- Closes the rear end of a driverless vehicle's base, while controls and charging contacts stay in reach.
- Datum: middle of the outer end face at floor level; sides as seen from behind.
- Side panels meet it 111.5 mm forward of the face, at 348 mm either side. Corners are cut off 56 x 45. Top at 268 mm with a 10 mm chamfer, foot at 30.5 mm.
- A control plate, 376 wide, lies 9.5 mm behind it. Its five operators sit 200 mm up, 56 apart, up to 46 across; its screws are at ±176, 105 and 235 mm up.
- A charging block, 120 x 40, is centred 125 mm up. A fuse lid, 66 x 40, is 114 mm left of it.
- The bumper, 30 to 88 mm up, wraps the corners and moves 10 mm inward.
- Four M5 threads on top: 38 mm forward, ±70 and ±170.
- 150 a year.

Controls, fuses and charging contacts sit behind this cover, so it has three openings and a stiff edge. The sheet is 1.5 mm DC01, laser-cut, folded and powder-coated.

The control opening is 290 x 60, from 170 to 230 mm up. It clears the largest operator by 7 mm above and below, and hides the plate's edges by 43 mm a side. The plate's screws are hidden too, so the cover comes off before they are turned. Openings for charging block and fuse lid, each with 2 mm of play all round, lie 23 mm below it.

The bumper slides into a notch that ends 90 mm up, 2 mm above it. That leaves a strip only 13 mm high under the charging block. The top rim, turned in 50 mm, therefore has to hold the shape, and it takes the four screws.

Each facet has its own piece of rim, mitred with small gaps at the corners. The rims are folded first and the corners after them; a rim in one piece could not follow the corners.

The model, in FreeCAD:

```python
"""Rear cover."""

import math
import FreeCAD as App
import Part
from FreeCAD import Vector

END_X, SIDE_Y, BASE_TOP = 475, 348, 268
CORNER_X, CORNER_Y, TOP_CHAMFER = 56, 45, 10
SKIN = 1.5
RIM = 50
SEAM_X = 363
SEAM = 1
NOSE_SCREW_X = 437
NOSE_SCREW_YS = (70, 170)
OPERATOR_Z = 200
CONTROL_WINDOW = (290, 60)
FUSE_Y = 114
FUSE_LID = (66, 40, 10)
FLOOR_Z = 32
SKIRT_Z = FLOOR_Z - SKIN
BUMPER_Z = 59
BUMPER_H = 58
CHARGE_Z = 125
CHARGE_BLOCK = (120, 40, 22)
CLEAR = {3: 3.4, 4: 4.5, 5: 5.5, 6: 6.6, 8: 9, 10: 11}
UP = Vector(0, 0, 1)
FRONT = Vector(1, 0, 0)
LEFT = Vector(0, 1, 0)


def corners(x, y):
    return [(x, y), (-x, y), (-x, -y), (x, -y)]


def prism(points, z0, z1, radii=None, plane=App.Placement()):
    """An extruded polygon, with a radius for each corner if given."""
    points = [Vector(p[0], p[1], z0) for p in points]
    radii = radii or [0] * len(points)
    starts, ends, arcs = [], [], []
    for k, (p, r) in enumerate(zip(points, radii)):
        if not r:
            starts.append(p)
            ends.append(p)
            arcs.append(None)
            continue
        a = (points[k - 1] - p).normalize()
        b = (points[(k + 1) % len(points)] - p).normalize()
        half = a.getAngle(b) / 2
        start, end = p + a * (r / math.tan(half)), p + b * (r / math.tan(half))
        middle = p + (a + b).normalize() * (r / math.sin(half) - r)
        starts.append(start)
        ends.append(end)
        arcs.append(Part.Arc(start, middle, end).toShape())
    edges = []
    for k, arc in enumerate(arcs):
        if arc:
            edges.append(arc)
        edges.append(Part.LineSegment(ends[k], starts[(k + 1) % len(points)]).toShape())
    solid = Part.Face(Part.Wire(edges)).extrude(Vector(0, 0, z1 - z0))
    solid.Placement = plane
    return solid


def slab(length, width, z0, z1, radius, point, plane):
    """A rectangular pad or window with round corners."""
    x, y = point
    points = [(x + dx, y + dy) for dx, dy in corners(length / 2, width / 2)]
    return prism(points, z0, z1, [radius] * 4, plane)


def inset(path, by):
    """The path moved to its left, corner for corner."""
    ways = [(b - a).normalize() for a, b in zip(path, path[1:])]
    normals = [Vector(-w.y, w.x, 0) for w in ways]
    return [p + (a + b) * (by / (1 + a.dot(b))) for p, a, b in zip(path, normals[:1] + normals, normals + normals[-1:])]


def folded(path, t, radius, z0, z1, plane=App.Placement()):
    """Sheet of thickness t that lies to the left of a path, with left bends of the given inner radius."""
    bends = len(path) - 2
    radii = [0] + [radius + t] * bends + [0, 0] + [radius] * bends + [0]
    return prism(path + inset(path, t)[::-1], z0, z1, radii, plane)


ALONG_X = App.Placement(Vector(0, 0, 0), App.Rotation(LEFT, UP, FRONT))
NOSE_SCREWS = [p for y in NOSE_SCREW_YS for p in corners(NOSE_SCREW_X, y)]


def end_path(x0, x1, y, cut_x, cut_y):
    """Plan of a cover that wraps one end, with its corners cut off."""
    points = [(x0, -y), (x1 - cut_x, -y), (x1, cut_y - y), (x1, y - cut_y), (x1 - cut_x, y), (x0, y)]
    return [Vector(px, py, 0) for px, py in points]


def rim_path(z, rim=RIM):
    """Section of the covers' top edge from height z up; the outer face lies at 0."""
    points = [(0, z), (0, BASE_TOP - TOP_CHAMFER), (-TOP_CHAMFER, BASE_TOP), (-rim, BASE_TOP)]
    return [Vector(px, py, 0) for px, py in points]


def end_cover_blank():
    """An end cover; its outer face lies at x = 0. The rim is folded on each facet and meets the next in a mitre."""
    path = end_path(SEAM_X + SEAM / 2 - END_X, 0, SIDE_Y, CORNER_X, CORNER_Y)
    root, relief, mitre_gap = BASE_TOP - TOP_CHAMFER - 3.5, 1.6, 0.3
    wall = folded(path, SKIN, SKIN, SKIRT_Z, root)
    ways = [(b - a).normalize() for a, b in zip(path, path[1:])]
    slopes = [0, *(math.tan(a.getAngle(b) / 2) for a, b in zip(ways, ways[1:])), 0]

    def edge(s):
        if not s:
            return [(0, -1), (0, RIM + 1)]
        return [(relief, -1), (relief, (relief - mitre_gap) / s), (mitre_gap + (RIM + 1) * s, RIM + 1)]

    rims = []
    for a, b, way, first, last in zip(path, path[1:], ways, slopes, slopes[1:]):
        length = (b - a).Length
        out, inward = Vector(way.y, -way.x, 0), Vector(-way.y, way.x, 0)
        section = App.Placement(a, App.Rotation(out, UP, way * -1))
        rim = folded(rim_path(root), SKIN, SKIN, -length, 0, section)
        plan = App.Placement(a + UP * (root - 1), App.Rotation(way, inward, UP))
        mitred = prism([(length - u, v) for u, v in edge(last)] + edge(first)[::-1], 0, RIM, plane=plan)
        rims.append(rim.common(mitred))
    blank = wall.multiFuse(rims).removeSplitter()

    way = ways[1]
    start, out = path[1] + way * 26, Vector(way.y, -way.x, 0) * 5
    near = [(p.x, p.y) for p in (start - out, start + out)] + [(20, (start + out).y)]
    bumper = prism(near + [(x, -y) for x, y in near[::-1]], SKIRT_Z, BUMPER_Z + BUMPER_H / 2 + 2)
    blank = blank.cut(bumper)  # the bumper slides in here
    for x, y in NOSE_SCREWS:
        if x > 0:
            blank = blank.cut(Part.makeCylinder(CLEAR[5] / 2, SKIN, Vector(x - END_X, y, BASE_TOP - SKIN)))
    return blank


cover = end_cover_blank()
cover = cover.cut(slab(*CONTROL_WINDOW, -SKIN, 0, 8, (0, OPERATOR_Z), ALONG_X))
cover = cover.cut(slab(FUSE_LID[0] + 4, FUSE_LID[1] + 4, -SKIN, 0, 5, (-FUSE_Y, CHARGE_Z), ALONG_X))
cover = cover.cut(slab(CHARGE_BLOCK[0] + 4, CHARGE_BLOCK[1] + 4, -SKIN, 0, 8, (0, CHARGE_Z), ALONG_X))

result = cover.removeSplitter()
Part.show(result)
```
